Each end of the equipment housing on a yard machine needs a guard that takes knocks before the sheet does and gives people something to hold. The end panel is 2 mm steel, 429 mm long, with its top corners bevelled by about 45 mm, and the roof lies 514 mm above the deck. The guard goes on the panel's outside and should stand a little above the roof. The deck runs 40 mm past the panel. At one end of the housing the panel has a window for the welder's controls, from 31 mm to 301 mm from its rear edge; at the other it has vent slots, from 70 mm to 360 mm from that edge. Expect someone's full weight, 1 kN, on the middle of the top. It stands out in the rain, and 100 are made in a year.

One tube with two bends makes both legs and the top rail, with no joint where hands and ropes run. S235 tube bends easily and welds to the steel panel. Bare, it would rust in the rain, so it is painted with the housing after welding.

The legs stand 375 mm apart, with their centre lines 11 mm and 386 mm from the panel's rear edge, so both lie on the 429 mm panel and clear its window and slots. 1 kN on the middle of that span gives at most 1,000 × 375 / 4 = 94 N m. On 25 x 2 mm tube, with a section modulus of 770 mm³, that is 122 MPa, about half of yield.

The tube's 25 mm also stays within the 40 mm of deck beside the panel. Its centre line rises to 550 mm, which puts the rail's underside 23 mm above the roof. Both bends have a 75 mm centre-line radius, three times the tube's diameter, so one tool setting does both. The legs run straight down to the deck, which gives long lines for the welds.

The part in CadQuery (millimetres):

```python
"""Guard hoop."""

import cadquery as cq

HOOP_Y, HOOP_H, HOOP_TUBE, HOOP_R = (-1605, -1230), 550, (25, 2), 75

ends = HOOP_Y
high = HOOP_H

span = ends[1] - ends[0]
path = (
    cq.Workplane("YZ")
    .moveTo(0, 0)
    .lineTo(0, high - HOOP_R)
    .tangentArcPoint((HOOP_R, HOOP_R))
    .lineTo(span - HOOP_R, high)
    .tangentArcPoint((HOOP_R, -HOOP_R))
    .lineTo(span, 0)
    .wire()
)
hoop = (
    cq.Workplane("XY")
    .circle(HOOP_TUBE[0] / 2)
    .circle(HOOP_TUBE[0] / 2 - HOOP_TUBE[1])
    .sweep(path)
)

result = hoop
```
